Upright of a small lift; it carries rail, screw bearings, motor and skin. Datum: middle of its lower edge, front face; x across, z up, in mm.

- Stands behind a beam 39 high: M5 at x ±29, z 7 and 22; 5 mm dowels at x ±15, z 30.
- Rail on the front, 12 wide, 220 long, centred at z 222, nine M3 at 25 pitch; it must be straight and upright.
- Lower bearing block: M4 at x ±18, 3 mm dowels at x ±9, z 105. Upper block: M4 at x ±15, z 363. Both are screwed from behind.
- A belt, 6 wide, with two runs that span 13.5 together, passes through at z 91.5.
- Motor bracket behind: M4 at x ±17, z 54. Skin behind: M4 at x ±28, z 133.5 and 341.5.
- Room inside the skin: 92 wide, up to z 373.
- A hand on the arm: 100 N, 203 ahead of the face.
- 400 a year.

The hand bends the upright forward with 20.4 N m over its whole loaded height. A 6061 plate 76 x 12 mm bears this with 11 MPa, and with 16 MPa where the belt window takes 24 mm out of its width. Stiffness matters more than strength. With 4 N of pipette, 144 mm ahead, the tips sink by about 0.03 mm at the top of the stroke.

The rail lies in a groove 1 mm deep and 12.05 mm wide, which sets it straight without a gauge. The groove is milled in the same piece as the dowel holes for the beam, so the rail stands upright when the spine is pinned. Its threads go right through the remaining 11 mm.

The window is 24 x 14 mm and lets both belt runs pass. Screws for the beam and the bearing blocks enter from behind in counterbores, so their heads stay clear of the skin. Bracket and skin screw into threads cut through the plate.

CAD program (FreeCAD, mm):

```python
"""Spine."""

import FreeCAD as App
import Part
from FreeCAD import Vector

UP = Vector(0, 0, 1)
FRONT = Vector(0, -1, 0)
BACK = Vector(0, 1, 0)
CLEARANCE = {2: 2.4, 2.5: 2.9, 3: 3.4, 4: 4.5, 5: 5.5}
COUNTERBORE = {2: 4.3, 3: 6, 4: 7.6, 5: 9.5}
SLIP = 0.03
PLATE = 3.04
SHEET = 1.52
TOWER_X = 149
FOOT_H = 5
FLOOR = FOOT_H + PLATE
SEAM = 0.5
NECK_Z = 121
TOWER_Y = 191
BEAM_Y = 211
BEAM_D = 34.5
RAIL_SEAT = 1
SPINE_W, SPINE_T, SPINE_Y, SPINE_TOP = 76, 12, BEAM_Y + BEAM_D, 376
SPINE_BACK = SPINE_Y + SPINE_T
BELT_WINDOW = (24, 92, 106)
Z_RAIL = dict(w=12, h=8, length=220, pitch=25)  # MGN12
Z_RAIL_Z = 230
LOWER_Z = 107
LOWER_T = 12
UPPER_Z = 366
UPPER_T = 10
Z_MOTOR_Z = 84
SHELL_Z = NECK_Z + SEAM
SPINE_AT = App.Placement(Vector(TOWER_X, SPINE_Y, FLOOR), App.Rotation())
Z_RAIL_AT = App.Placement(
    Vector(TOWER_X, SPINE_Y + RAIL_SEAT, Z_RAIL_Z),
    App.Rotation(UP, FRONT.cross(UP), FRONT, "ZXY"),
)
Z_BRACKET_AT = App.Placement(Vector(TOWER_X, SPINE_BACK, Z_MOTOR_Z), App.Rotation())
SHELL_AT = App.Placement(Vector(TOWER_X, TOWER_Y, SHELL_Z), App.Rotation())


class Holes:
    """A group of holes. kind: "clear" or "tap" for a screw of size d, "ream" at diameter d. out: the way that their mouths face. sink: depth of a counterbore."""

    def __init__(self, kind, d, depth, out, points, sink=0):
        self.kind = kind
        self.d = d
        self.depth = depth
        self.out = out
        self.points = [Vector(*p) for p in points]
        self.sink = sink


def mating(holes, here, there, kind, depth):
    """The holes of the piece at there that go on where these holes of the piece at here end."""
    across = there.inverse() * here
    ends = [across.multVec(p - holes.out * holes.depth) for p in holes.points]
    return Holes(kind, holes.d, depth, across.Rotation.multVec(holes.out), ends)


def rail_holes(rail):
    count = int(rail["length"] - 10) // rail["pitch"] + 1
    return Holes("clear", 3, rail["h"], UP, [((k - (count - 1) / 2) * rail["pitch"], 0, rail["h"]) for k in range(count)])


SPINE_SCREWS = Holes("clear", 5, SPINE_T, BACK, [(s * 29, SPINE_T, z) for s in (-1, 1) for z in (7, 22)], sink=5.5)
SPINE_DOWELS = Holes("ream", 5 + SLIP, SPINE_T, BACK, [(s * 15, SPINE_T, 30) for s in (-1, 1)])
LOWER_SCREWS = Holes("clear", 4, SPINE_T, BACK, [(s * 18, SPINE_T, LOWER_Z + LOWER_T / 2 - FLOOR) for s in (-1, 1)], sink=4.5)
LOWER_DOWELS = Holes("ream", 3 + SLIP, SPINE_T, BACK, [(s * 9, SPINE_T, LOWER_Z + LOWER_T / 2 - FLOOR) for s in (-1, 1)])
UPPER_SCREWS = Holes("clear", 4, SPINE_T, BACK, [(s * 15, SPINE_T, UPPER_Z + UPPER_T / 2 - FLOOR) for s in (-1, 1)], sink=4.5)
Z_BRACKET_SCREWS = Holes("clear", 4, PLATE, BACK, [(s * 17, PLATE, -22) for s in (-1, 1)])
SHELL_SCREWS = Holes("clear", 4, SHEET, BACK, [(s * 28, SPINE_BACK + SHEET - TOWER_Y, z) for s in (-1, 1) for z in (20, 228)])
SPINE_HOLES = [
    SPINE_SCREWS, SPINE_DOWELS, LOWER_SCREWS, LOWER_DOWELS, UPPER_SCREWS,
    mating(rail_holes(Z_RAIL), Z_RAIL_AT, SPINE_AT, "tap", SPINE_T - RAIL_SEAT),
    mating(Z_BRACKET_SCREWS, Z_BRACKET_AT, SPINE_AT, "tap", SPINE_T),
    mating(SHELL_SCREWS, SHELL_AT, SPINE_AT, "tap", SPINE_T),
]


def oblong(x0, x1, z0, z1, r, y0, y1):
    """A block from y0 to y1 with its four edges along y rounded."""
    block = Part.makeBox(x1 - x0, y1 - y0, z1 - z0, Vector(x0, y0, z0))
    return block.makeFillet(r, [e for e in block.Edges if e.BoundBox.YLength > 0.5])


def bore(body, *groups):
    for holes in groups:
        steps = [(CLEARANCE[holes.d] if holes.kind == "clear" else holes.d, holes.depth)]
        if holes.sink:
            steps.append((COUNTERBORE[holes.d], holes.sink))
        for p in holes.points:
            for d, depth in steps:
                body = body.cut(Part.makeCylinder(d / 2, depth, p, holes.out * -1))
    return body


SEAT_PLAY = 0.05  # of a rail in its groove

half, reach = (Z_RAIL["w"] + SEAT_PLAY) / 2, Z_RAIL["length"] / 2 + 5
spine = oblong(-SPINE_W / 2, SPINE_W / 2, 0, SPINE_TOP - FLOOR, 2, 0, SPINE_T)
spine = spine.cut(oblong(-half, half, Z_RAIL_Z - FLOOR - reach + 1, Z_RAIL_Z - FLOOR + reach, 3.5, 0, RAIL_SEAT))
spine = spine.cut(oblong(-BELT_WINDOW[0] / 2, BELT_WINDOW[0] / 2, BELT_WINDOW[1] - FLOOR, BELT_WINDOW[2] - FLOOR, 3.5, 0, SPINE_T))
spine = bore(spine, *SPINE_HOLES)

result = spine.removeSplitter()
Part.show(result)
```
